Customers hang instruments low under a submerged frame. Two of these parts, 30 mm apart, run fore and aft between a pair of struts and carry them.

Positions along the part, from its middle:
- Struts: M6 bolts at ±440 and ±495 mm, all on one line.
- A zinc block 120 mm long lies on the outer face, with M6 bolts at ±40 mm, and needs metal contact.
- Instruments clamp on with M8 bolts at a choice of places.

The pair carries 12 kg in any attitude, including lying on its side on a ship's deck. Weight down here is welcome as ballast. It stays in seawater for months and is handled with bare hands. 20 a year.

A flat bar on edge is strong in the way it hangs at sea; the hard case is lying on its side. Then 118 N at the hole 120 mm from the middle gives 118 × 320 × 560 / 880 = 24 N m, shared by two bars. Across a 9 mm hole, a 50 × 4 mm bar has (50 − 9) × 4² / 6 = 109 mm³, so it sees 110 MPa. At 3 mm it would see about 195 MPa, too close to the 205 MPa proof stress of 316.

Stainless needs no paint, so the zinc makes contact through bare metal. At 1.6 kg each, the bars also serve as ballast.

The bar is 1,040 mm long, 25 mm past the outer bolts. Eight M8 holes stand 80 mm apart, four on each side, starting at 120 mm to clear the zinc. All of it is laser-cut in one go. The corners have a 15 mm radius, and the edges are broken for hands.

CAD program (CadQuery, mm):

```python
"""Payload rail."""

import cadquery as cq

RAIL, RAIL_X, RAIL_Z = (1040, 50, 4), 120, -265  # ballast and payload mount
FORE_RAIL_BOLTS, AFT_RAIL_BOLTS = [(560, RAIL_Z), (615, RAIL_Z)], [(-375, RAIL_Z), (-320, RAIL_Z)]
ANODE_BOLT_XS = (RAIL_X - 40, RAIL_X + 40)
PAYLOAD_XS = [RAIL_X + s * x for s in (-1, 1) for x in (120, 200, 280, 360)]
CLEAR = {3: 3.4, 4: 4.5, 5: 5.5, 6: 6.6, 8: 9, 10: 11, 12: 13}

length, height, t = RAIL
bolt_xs = [*(x for x, _ in FORE_RAIL_BOLTS + AFT_RAIL_BOLTS), *ANODE_BOLT_XS]

result = (
    cq.Workplane("XY")
    .box(length, height, t, centered=(True, True, False))
    .edges("|Z")
    .fillet(15)
    .faces(">Z")
    .workplane(origin=(0, 0, t))
    .pushPoints([(x - RAIL_X, 0) for x in bolt_xs])
    .hole(CLEAR[6])
    .faces(">Z")
    .workplane(origin=(0, 0, t))
    .pushPoints([(x - RAIL_X, 0) for x in PAYLOAD_XS])
    .hole(CLEAR[8])
)
```
